A small pneumatic gripper is joined to a robot's tool adapter by this piece, of which 300 are needed a year. With zero at the adapter's face on the tool axis, the adapter offers a spigot 16 × 2 and M4 threads 7 deep on a 46 circle, at 15° and every 90° on. The gripper is 46 across and is held from its front by three long M3 screws on a 34 circle, at 0°, 120° and 240°. It must run true to the adapter. The load bends the joint with 9 N m and pulls with 180 N, and some spray gets there.

The two bolt patterns are close together: the M4 circle is as wide as the gripper itself, so its screws end up partly under it. They have to go in first, with their heads sunk. I therefore use a thick plate, 20 mm of 6061, milled in two set-ups.

The M4 heads are sunk 9.5. That leaves 10.5 of metal under them, and a 16 mm screw gets 5.5 of thread in the adapter. A bending moment of 9 N m loads the worst one with about 4 × 9 / (4 × 0.046) = 200 N, which is little.

A bore of 16 fits the adapter's spigot, and a recess 46 across and 2 deep takes the gripper, so both are centred by turned diameters and not by screws. Three M3 threads, 8 deep, start at the recess's floor. The plate measures 62 × 88, with corners of 3 mm and edges broken by 1.

The part in CadQuery (millimetres):

```python
"""Gripper plate. The adapter's face is at z = 43, and z runs on toward the gripper."""

import math
import cadquery as cq

LEAD_IN = 0.5  # chamfer of seats and spigots
FINE_PITCH = {12: 1, 20: 1.5}  # M12 and M20 are fine threads here
PITCH = {3: 0.5, 4: 0.7, 5: 0.8, 6: 1, 8: 1.25, 10: 1.5, **FINE_PITCH}
TAP_DRILL = {3: 2.5, 4: 3.3, 5: 4.2, 6: 5, 8: 6.8, 10: 8.5, 12: 11, 20: 18.5}
CLEARANCE = {3: 3.4, 4: 4.5, 5: 5.5, 6: 6.6, 8: 9, 10: 11}
COUNTERBORE = {3: 6, 4: 8, 5: 10, 6: 11}
DRILL_POINT = 140
RUN_OUT = 2.5  # pitches of drilled hole under a blind thread


def slope(angle):
    return math.tan(math.radians(angle))


def tap_tool(size, depth):
    r, core = size / 2, TAP_DRILL[size] / 2
    floor = depth + RUN_OUT * PITCH[size]
    wall = [(r, 0), (r, -depth), (core, -depth), (core, -floor), (0, -floor - core / slope(DRILL_POINT / 2))]
    return cq.Workplane("XZ").polyline([(0, 0), *wall]).close().revolve(360, (0, 0), (0, 1)).val()


ADAPTER_END = 43
ADAPTER_SPIGOT = (16, 2)
GRIPPER_PLATE, GRIPPER_PLATE_ROUND, GRIPPER_PLATE_EDGE = (62, 88, 20), 3, 1
GRIPPER_D = 46
GRIPPER_PILOT = 2
PLATE_END = ADAPTER_END + GRIPPER_PLATE[2]
GRIPPER_START = PLATE_END - GRIPPER_PILOT

plate = (
    cq.Workplane("XY", origin=(0, 0, ADAPTER_END))
    .box(*GRIPPER_PLATE, centered=(True, True, False))
    .edges("|Z").fillet(GRIPPER_PLATE_ROUND)
    .faces("|Z").edges().chamfer(GRIPPER_PLATE_EDGE)
)

# Adapter and gripper seats, each with a lead-in
seats = (
    cq.Workplane("XZ")
    .polyline([
        (0, ADAPTER_END),
        (ADAPTER_SPIGOT[0] / 2 + LEAD_IN, ADAPTER_END),
        (ADAPTER_SPIGOT[0] / 2, ADAPTER_END + LEAD_IN),
        (ADAPTER_SPIGOT[0] / 2, GRIPPER_START),
        (GRIPPER_D / 2, GRIPPER_START),
        (GRIPPER_D / 2, PLATE_END - LEAD_IN),
        (GRIPPER_D / 2 + LEAD_IN, PLATE_END),
        (0, PLATE_END),
    ])
    .close()
    .revolve(360, (0, 0), (0, 1))
)
plate = plate.cut(seats)

# Counterbored M4 plate screws
plate = (
    plate.copyWorkplane(cq.Workplane("XY", origin=(0, 0, PLATE_END)))
    .polarArray(46 / 2, 15, 360, 4)
    .cboreHole(CLEARANCE[4], COUNTERBORE[4], 9.5)
)

# Tapped M3 gripper screws
tap = tap_tool(3, 8)
gripper_screws = (
    cq.Workplane("XY", origin=(0, 0, GRIPPER_START))
    .polarArray(34 / 2, 0, 360, 3)
    .eachpoint(lambda loc: tap.moved(loc))
)
plate = plate.cut(gripper_screws)

result = plate
```
